- Weatherproof top of an aluminium cargo box.
- Datum: the box's rear face and centre plane, measured forward.
- The front wall leans back and meets the roof at 1,662 mm. The box is 820 mm wide, and its rear corners are rounded to 110 mm.
- Side rails, 30 mm wide, run 2 mm inside the flanks and stop 110 mm short of the rear face. Six cross members, each with a flat top 50 mm wide, are centred at 135, 390, 690, 939, 1,240 and 1,630 mm.
- The side and rear sheets end just under the roof.
- A satellite antenna, 115 mm across and 190 g, stands at 1,360 mm. Its M20 stem and cable pass through.
- Load: 1 kPa of wet snow.
- Sun, hail and hose washing. 200 needed a year.

Water decides the layout: one sheet without a seam, lying over the top edges of all the walls, with a single hole. Its outline therefore follows the box's outside, 1,662 x 820 mm, with 110 mm radii at the rear and square corners at the front.

The widest free span is 340 mm, between the two front cross members. Under 1 kPa, a 2 mm aluminium sheet bonded at both sides sags 0.001 x 340⁴ / (384 x 70,000 x 0.667) = 0.75 mm, so no deep puddle forms.

It is bonded to the rails and all six members. That bond keeps water out along the rails, but it ends 110 mm before the rear face. There a bead of polyurethane sealant, laid from inside, must close the seam between roof and rear sheet, round both corners as far as the rails. At the front the wall stands 5 mm clear of the front member, so water that passed under the roof's edge would run down inside the box. A bead of the same sealant must go along the wall's top edge, over its whole width, just before the wall is pressed on under the roof. Rivets would add dozens of holes to seal. The antenna's 20.5 mm hole lies between two members, so its nut can be reached from below.

The sheet is 5052-H32, laser-cut and left flat. Its rim is broken by 0.3 mm on both sides for hands and for the powder coat.

CAD program (build123d, mm):

```python
"""Roof. x runs rearward, with the box's rear face at x = 1210; y = 0 is the centre plane and z = 0 the roof's upper face.
ROOF_Z and KNEE_Z are heights above the road, and only serve to find the front edge."""

import math
from build123d import *

BOX_FRONT, BOX_REAR, BOX_U, ROOF_Z, BOX_R = -600, 1210, 410, 1410, 110
KNEE_Z, RAKE = 1105, 26  # above the knee the front leans back by this angle
SHEET = 2
EDGE_BREAK = 0.3  # on the cut edges that hands meet
ANTENNA_X = -150
PLAN = Plane.XY
ADD = Mode.ADD
CUT = Mode.SUBTRACT
FAR = 2000


def tan(degrees):
    return math.tan(math.radians(degrees))


def outline(*corners):
    """A polygon; a corner (x, y, r) is rounded."""
    with BuildSketch() as sketch:
        with BuildLine():
            Polyline([c[:2] for c in corners], close=True)
        make_face()
        for x, y, r in (c for c in corners if len(c) > 2):
            fillet(sketch.vertices().sort_by_distance((x, y, 0))[0], r)
    return sketch.sketch


def slab(sketch, plane, start, end, mode=ADD):
    extrude(plane.offset(start) * sketch, amount=end - start, dir=plane.z_dir, mode=mode)


def rounds(d, plane, start, end, points=((0, 0),), mode=ADD):
    with Locations([plane.offset(start).location * Pos(*p) for p in points]):
        Cylinder(d / 2, end - start, align=(Align.CENTER, Align.CENTER, Align.MIN), mode=mode)


def holes(d, plane, points=((0, 0),), start=-FAR, end=FAR):
    rounds(d, plane, start, end, points, CUT)


def break_edges(sheet, size, faces=2):
    """Chamfers the cut edges of a sheet on both sides, which are its largest faces; a size of 0 leaves the blank as cut."""
    if size:
        rim = [e for face in sheet.faces().sort_by(SortBy.AREA)[-faces:] for e in face.edges()]
        chamfer([e for e in rim if rim.count(e) == 1], size)


def rake_x(z):
    return BOX_FRONT + (z - KNEE_Z) * tan(RAKE)


edge = EDGE_BREAK

front = rake_x(ROOF_Z - SHEET)
with BuildPart() as p:
    slab(outline((front, -BOX_U), (BOX_REAR, -BOX_U, BOX_R), (BOX_REAR, BOX_U, BOX_R), (front, BOX_U)), PLAN, -SHEET, 0)
    break_edges(p.part, edge)
    holes(20.5, PLAN, [(ANTENNA_X, 0)])

result = p.part
```
